Each of a robot's two gearmotors lies on a support that sets its height and direction, ten supports a year. From a datum on the board under the axle, y outward, the motor's axis is 11 mm up; its can, 12 mm round with flats 10 mm apart at top and bottom, runs from y 9.5 to 24.5, and its open gearbox, 12 wide and 10 high, to y 33.5, with inner plates at y 24.5 to 25.2 and 27.9 to 28.6 and, between them, a post no nearer than 3.7 mm to the middle. A clamp with legs 12.4 mm apart straddles the can from y 11.5 to 20 and presses it down with about 40 N, the wheel's torque reaches 64 mN m, and the board has 2.1 mm holes at y 12 and 29 to locate the support.

The wheel's direction depends on this piece, so most of its shape serves to locate the motor. It is printed solid in PETG, standing on its sole, so that the motor's seat is a top face.

The body lifts the gearbox 6 mm. A cradle, 1.6 mm higher, touches only the can's round flanks and stays 0.2 mm clear of its flat, so the can centres itself. Two cheeks, 0.1 mm from the gearbox on each side, keep it straight. A rib 6 mm wide and 1 mm high stands between the two inner plates with 0.2 mm play at each end. It fixes the motor lengthwise and clears the post.

The inner end is 12 mm wide, to pass between the clamp's legs; beyond y 20.2 the body widens to 15 mm.

Two 2 mm steel dowels are glued into seats 4 mm deep. These are drilled after printing, since their places set the wheel's toe: 0.1 mm play over 17 mm is 0.34°.

The model, in OpenSCAD:

```openscad
// Motor saddle. Lifts the gearmotor to the axle's height and keeps it in line; its narrow inner end lies between the clamp's legs, and clear of a socket strip that stands on the board to one side, from 7.45 mm off the middle and up to y 10.2.

$fn = 96;
eps = 0.01;

DECK = -11; // the board's upper face, measured from the axle; the model itself stands on z = 0
MOTOR_Y = 33.5;
MOTOR_W = 12;
MOTOR_H = 10;
GEARBOX_L = 9;
PLATES = [[0, 0.9], [-4.9, 0.7], [-8.3, 0.7]]; // outer face, thickness
SCREW_Y = 17.5;
EAR_R = 2.5;
BRIDGE_OUT = SCREW_Y + EAR_R;
BRIDGE_PLAY = 0.2;
SADDLE_W = 15;
SADDLE_IN = 9.5;
SADDLE_H = -DECK - MOTOR_H / 2;
CRADLE_H = 1.6;
CRADLE_RELIEF = 0.2; // the can beds on its round flanks, clear of its flat, and so centres itself
CHEEK_H = 2.6; // beside the gearbox's two inner plates
CHEEK_PLAY = 0.1;
CHEEK_LEAD = 0.4;
SADDLE_HOLE = 3;
SADDLE_HOLE_X = 2.7;
SADDLE_HOLE_Z = 3.2;
SADDLE_HOLE_DEEP = 3;
SADDLE_RIB = 1; // stands between two plates of the gearbox, clear of its post
SADDLE_RIB_W = 6;
DOWELS_Y = [12, 29];
DOWEL_IN = 4;
DOWEL_SEAT = 2.05;
DRILL_POINT = 0.3; // of its diameter

can_front = MOTOR_Y - GEARBOX_L - BRIDGE_PLAY;
cheek_end = MOTOR_Y + PLATES[1][0] + BRIDGE_PLAY;
rib_from = MOTOR_Y + PLATES[2][0] + BRIDGE_PLAY;
rib_to = MOTOR_Y + PLATES[1][0] - PLATES[1][1] - BRIDGE_PLAY;
channel = MOTOR_W + 2 * CHEEK_PLAY;

module can_section(relief = 0) {
    intersection() {
        circle(d = MOTOR_W);
        square([MOTOR_W + 2, MOTOR_H + 2 * relief], center = true);
    }
}

module cheek_section() {
    top = SADDLE_H + CHEEK_H;
    polygon([
        [channel / 2, SADDLE_H - eps],
        [SADDLE_W / 2, SADDLE_H - eps],
        [SADDLE_W / 2, top],
        [channel / 2 + CHEEK_LEAD, top],
        [channel / 2, top - CHEEK_LEAD]
    ]);
}

module dowel_hole() {
    rotate_extrude()
        polygon([
            [0, -eps],
            [DOWEL_SEAT / 2, -eps],
            [DOWEL_SEAT / 2, DOWEL_IN],
            [0, DOWEL_IN + DRILL_POINT * DOWEL_SEAT]
        ]);
}

difference() {
    union() {
        translate([-SADDLE_W / 2, SADDLE_IN, 0]) {
            cube([SADDLE_W, MOTOR_Y - SADDLE_IN, SADDLE_H]);
            cube([SADDLE_W, can_front - SADDLE_IN, SADDLE_H + CRADLE_H]);
        }

        // cheeks
        translate([0, cheek_end, 0])
            rotate([90, 0, 0])
                linear_extrude(cheek_end - can_front) {
                    cheek_section();
                    mirror([1, 0]) cheek_section();
                }

        // rib
        translate([-SADDLE_RIB_W / 2, rib_from, SADDLE_H - eps])
            cube([SADDLE_RIB_W, rib_to - rib_from, SADDLE_RIB + eps]);
    }

    // cradle
    translate([0, can_front, -DECK])
        rotate([90, 0, 0])
            linear_extrude(can_front)
                can_section(relief = CRADLE_RELIEF);

    // narrow inner end
    for (side = [0, 1])
        mirror([side, 0, 0])
            translate([MOTOR_W / 2, BRIDGE_PLAY, -eps])
                cube([SADDLE_W, BRIDGE_OUT, -DECK + eps]);

    // holes in the outer face
    for (side = [1, -1])
        translate([side * SADDLE_HOLE_X, MOTOR_Y + eps, SADDLE_HOLE_Z])
            rotate([90, 0, 0])
                cylinder(d = SADDLE_HOLE, h = SADDLE_HOLE_DEEP + eps);

    // dowel seats
    for (y = DOWELS_Y)
        translate([0, y, 0])
            dowel_hole();
}
```
